We need a stiff cover that ties a plug's front to its cable and buries the live joints between them. A 60 N cable pull must not reach the crimps.

Take y = 0 at the front's shoulder, rearwards positive.
- Front: spigot 24 x 17 mm, to y = 5.5, with three lugs on each flat, 3.5 mm wide, 7.5 mm apart and 1.3 mm high, at y = 3.5 to 5.5. Three hollows, 4.5 x 5.5 mm and 4 mm deep, open in its back at (x, z) = (±6.5, 3.2) and (0, -3.2).
- Crimped pin tails: 4 mm round, to y = 13.6, at (x, z) = (±6.5, -4) and (0, 4).
- Cores: 3.5 mm, from y = 14, converging on a 2.2 mm radius at y = 25. Earth bows 2 mm sideways, towards +x.
- PVC jacket: 10 mm, from y = 25.

A soft PVC grip goes over it afterwards, 31 x 23 mm outside to y = 15.5, then narrowing to 15 mm round at y = 30. Behind the cover it fuses to the jacket, as far as y = 48.5. It must not slip. 200,000 a year.

Moulding the cover in place is the simplest way to fill round three splayed cores. I choose flame-retardant polypropylene, shot at low pressure so that it doesn't push the wires about.

It runs from y = 1.2 to 29.5. Over the spigot it is 27 x 19.6 mm, flush with the lugs, so the mould can shut on them. The 2.3 mm of cover ahead of the lugs carries the pull: 60 N on 27 mm² is 2.2 MPa. At the back it closes to 12.4 mm square with well-rounded corners and surrounds 4.5 mm of jacket.

Polypropylene won't bond to PVC, neither the jacket's nor the grip's. The pull therefore reaches the cover through the grip, which fuses to the jacket. Six blind holes, 3.2 x 5 mm, let the grip key in: four from the earth side and two from the other, all stopping 1 mm from the middle plane. They stand between the wires and also core out the thick middle. The plugs of grip in them have about 90 mm² in shear, so 60 N is 0.7 MPa there, which is little for soft PVC. The sides lean in 2° from the parting line for release.

The model, in FreeCAD:

```python
"""C20 inner cover."""

import FreeCAD as App
import Part
from FreeCAD import Vector
from math import cos, radians, sin, tan

DRAFT = 0.5
PITCH, EARTH_OFF = 13, 8  # IEC 60320 C19 and C20
POLES = [(PITCH / 2, -EARTH_OFF / 2), (-PITCH / 2, -EARTH_OFF / 2), (0, EARTH_OFF / 2)]  # line, neutral, earth of the C19; the C20 is its mirror
CABLE_D = 10
CORE_D = 3.5
LAY_R = 2.2
EARTH_BOW = 2
STRANDS_D, WIRE_D = 1.9, 1.47  # the strands loose, and crimped to 82% of their copper's section
BRUSH_Y, CRIMP_Y, CRIMP_END, CORE_Y, JACKET_Y = 8, 9, 13, 14, 25  # where strands, crimp, insulation and jacket begin
SPIGOT, SPIGOT_L = (24, 17, 2.5), 5.5
LUGS, LUG_PITCH, LUG_W, LUG_L, LUG_H = 3, 7.5, 3.5, 2, 1.3
SHROUD_L = 22
RECESS_L = 20  # the recess in the shroud, which takes a C19
FLOOR_Y = RECESS_L - SHROUD_L
FLOOR_T, HOLLOW, HOLLOW_Z = 3.5, (4.5, 5.5, 1.5), 3.2  # the floor and the hollows behind it
STEM_D, MOUTH_D, CRIMPED_D, TAIL_END = 4, 3.2, 3.6, 13.6  # the stem's hollow end is a crimp barrel with a funnel
SLEEVE = (27, SPIGOT[1] + 2 * LUG_H, 3.8)
COVER = [(1.2, *SLEEVE), (8, *SLEEVE), (14, 23, 17.5, 4.5), (24, 14.5, 15, 6), (29.5, 12.4, 12.4, 5.5)]
KEY, KEY_FLOOR = (3.2, 5, 1.2), 1  # blind holes between the poles core it out and key the body
C20_KEYS = [(-7, 10, 1), (7, 10, 1), (-4.8, 17.5, 1), (6.3, 16.5, 1), (0, 10, -1), (0, 16, -1)]  # (x, y, side)
SIDE_DRAFT = 2
BODY_L = 48.5


def across(shape, y, x=0, z=0):
    """Turn a shape drawn on XY square to the cable, facing the front."""
    shape.Placement = App.Placement(Vector(x, y, z), App.Rotation(Vector(1, 0, 0), 90))
    return shape


def outline(corners):
    """A closed wire on XY through corners (x, y, radius)."""
    points = [Vector(x, y, 0) for x, y, _ in corners]
    turns = []
    for i, (_, _, r) in enumerate(corners):
        corner = points[i]
        back = (points[i - 1] - corner).normalize()
        ahead = (points[(i + 1) % len(points)] - corner).normalize()
        half = back.getAngle(ahead) / 2
        reach = r / tan(half)
        middle = corner + (back + ahead).normalize() * (r / sin(half) - r)
        turns.append((r, corner + back * reach, middle, corner + ahead * reach))
    edges = []
    for i, (r, start, middle, end) in enumerate(turns):
        if r:
            edges.append(Part.Arc(start, middle, end).toShape())
        following = turns[(i + 1) % len(turns)][1]
        edges.append(Part.LineSegment(end, following).toShape())
    return Part.Wire(edges)


def rounded(w, h, r):
    return outline([(w / 2, -h / 2, r), (w / 2, h / 2, r), (-w / 2, h / 2, r), (-w / 2, -h / 2, r)])


def tapered(w, h, r, length, taper):
    """A rounded block standing on XY, narrowing upwards if taper is positive."""
    inset = length * tan(radians(taper))
    top = rounded(w - 2 * inset, h - 2 * inset, r - inset).translated(Vector(0, 0, length))
    return Part.makeLoft([rounded(w, h, r), top], True, True)


def spigot():
    """The shroud's back, with its lugs and hollows."""
    body = across(Part.Face(rounded(*SPIGOT)).extrude(Vector(0, 0, -SPIGOT_L)), 0)
    for i in range(LUGS):
        x = (i - (LUGS - 1) / 2) * LUG_PITCH
        corner = Vector(x - LUG_W / 2, SPIGOT_L - LUG_L, -SLEEVE[1] / 2)
        body = body.fuse(Part.makeBox(LUG_W, LUG_L, SLEEVE[1], corner))
    for x, _ in POLES:
        hollow = tapered(*HOLLOW, SPIGOT_L - FLOOR_Y - FLOOR_T, 2 * DRAFT)
        body = body.cut(across(hollow, SPIGOT_L, x, HOLLOW_Z if x else -HOLLOW_Z))
    return body.removeSplitter()


def crimped_stem():
    """A blade's stem, crimped on the stripped end of a core."""
    profile = [
        (0, 0), (STEM_D / 2, 0), (STEM_D / 2, BRUSH_Y), (CRIMPED_D / 2, CRIMP_Y), (CRIMPED_D / 2, CRIMP_END),
        (STEM_D / 2, TAIL_END), (MOUTH_D / 2, TAIL_END), (WIRE_D / 2, CRIMP_END), (STRANDS_D / 2, CORE_Y), (0, CORE_Y),
    ]
    wire = Part.makePolygon([Vector(x, y, 0) for x, y in profile + profile[:1]])
    return Part.Face(wire).revolve(Vector(0, 0, 0), Vector(0, 1, 0), 360)


def lay(pole):
    """Where a core leaves the jacket."""
    angle = radians(-120 * (pole + 1))
    return Vector(LAY_R * sin(angle), JACKET_Y, LAY_R * cos(angle))


def fan(pole):
    """Points of a core inside an end, from its crimp to the jacket."""
    x, z = POLES[pole]
    crimp, gathered = Vector(-x, CORE_Y, z), lay(pole)
    bow = [] if x else [(crimp + gathered) * 0.5 + Vector(EARTH_BOW, 0, 0)]  # earth is the last to come taut
    return [crimp, *bow, gathered]


def bare_core(pole):
    points = fan(pole)
    edges = []
    for a, b in zip(points, points[1:]):
        middle = (a + b) * 0.5
        heading = Vector(0, 1, 0)
        for start, end in ((a, middle), (middle, b)):
            chord = end - start
            along = Vector(chord).normalize()
            lean = along + heading
            crest = start + lean * (chord.Length / lean.Length**2)
            edges.append(Part.Arc(start, crest, end).toShape())
            heading = along * (2 * along.dot(heading)) - heading
    section = Part.Wire([Part.makeCircle(CORE_D / 2, points[0], Vector(0, 1, 0))])
    return Part.Wire(edges).makePipeShell([section], True, False, 1)


def jacket_end():
    return Part.makeCylinder(CABLE_D / 2, BODY_L - JACKET_Y, Vector(0, JACKET_Y, 0), Vector(0, 1, 0))


def body_section(y, w, h, r):
    """A section of an inner cover: its sides lean in from the parting line."""
    top = w / 2 - h / 2 * tan(radians(SIDE_DRAFT))
    corners = [
        (w / 2, 0, 0), (top, h / 2, r), (-top, h / 2, r),
        (-w / 2, 0, 0), (-top, -h / 2, r), (top, -h / 2, r),
    ]
    return across(outline(corners), y)


def hood(keys):
    """An inner cover's outside."""
    body = Part.makeLoft([body_section(*row) for row in COVER], True, True)
    for x, y, side in keys:
        key = tapered(*KEY, SLEEVE[1], -2 * DRAFT)
        turn = App.Rotation(Vector(1, 0, 0), 0 if side > 0 else 180)
        key.Placement = App.Placement(Vector(x, y, side * KEY_FLOOR), turn)
        body = body.cut(key)
    return body


def wired_c20():
    """What the C20's inner cover is moulded over."""
    stems = [crimped_stem().translated(Vector(-x, 0, z)) for x, z in POLES]
    return [spigot(), *stems, *(bare_core(pole) for pole in range(3)), jacket_end()]


result = hood(C20_KEYS)
for part in wired_c20():
    result = result.cut(part)
result = result.removeSplitter()
Part.show(result)
```
